The flight electronics of a drone sense its motion, and the rotors shake them about 48 times a second in hover. The board stands on four soft gel mounts, yet too much of the shaking still reaches it. Design the piece that goes between mounts and board to cure this.

- Board: 64 × 64 mm, 1.6 mm thick, 24 g with its components; four holes on a 54 mm square.
- Mounts: 8 mm in diameter, on the same square, 0.4 N/mm each. Their M3 studs stand 8 mm up, and must also pass a 0.5 mm washer, the board and a lock nut 4 mm high.
- The whole should swing at about half the rotors' rate.
- It must not stand out beyond the board.
- 150 a year, kept dry under a cover.

On 4 × 0.4 = 1.6 N/mm, the 24 g board alone would swing at 41 Hz, close to the rotors' 48. To reach 24 Hz the moving mass must be 72 g, so this piece is simply 48 g of ballast.

Height decides the material. The studs leave 8 - 0.5 - 1.6 - 4 = 1.9 mm for it. Within the board's outline, aluminium would have to be over 4 mm thick to weigh enough. Stainless steel does it in 1.5 mm, and needs no coating.

It is laser cut from sheet to the board's own 64 mm square, with 4 mm corners and four 3.4 mm holes. Tumbling takes off the burr, so that it lies flat on the mounts. At 48 Hz about a third of the shaking then reaches the board.

The model, in OpenSCAD:

```openscad
// Damping plate.

$fn = 96;

clear_3 = 3.4;
flight_board = 64;
flight_corner = 4;
flight_holes = 54;
damping_t = 1.5;

eps = 0.01;

module plan(half_width, half_length, corner) {
    offset(r = corner)
        square([2 * (half_width - corner), 2 * (half_length - corner)], center = true);
}

module flight_screws() {
    for (i = [-1, 1], j = [-1, 1])
        translate([i * flight_holes / 2, j * flight_holes / 2, 0])
            children();
}

difference() {
    linear_extrude(height = damping_t)
        plan(flight_board / 2, flight_board / 2, flight_corner);
    flight_screws()
        translate([0, 0, -eps])
            cylinder(h = damping_t + 2 * eps, r = clear_3 / 2);
}
```
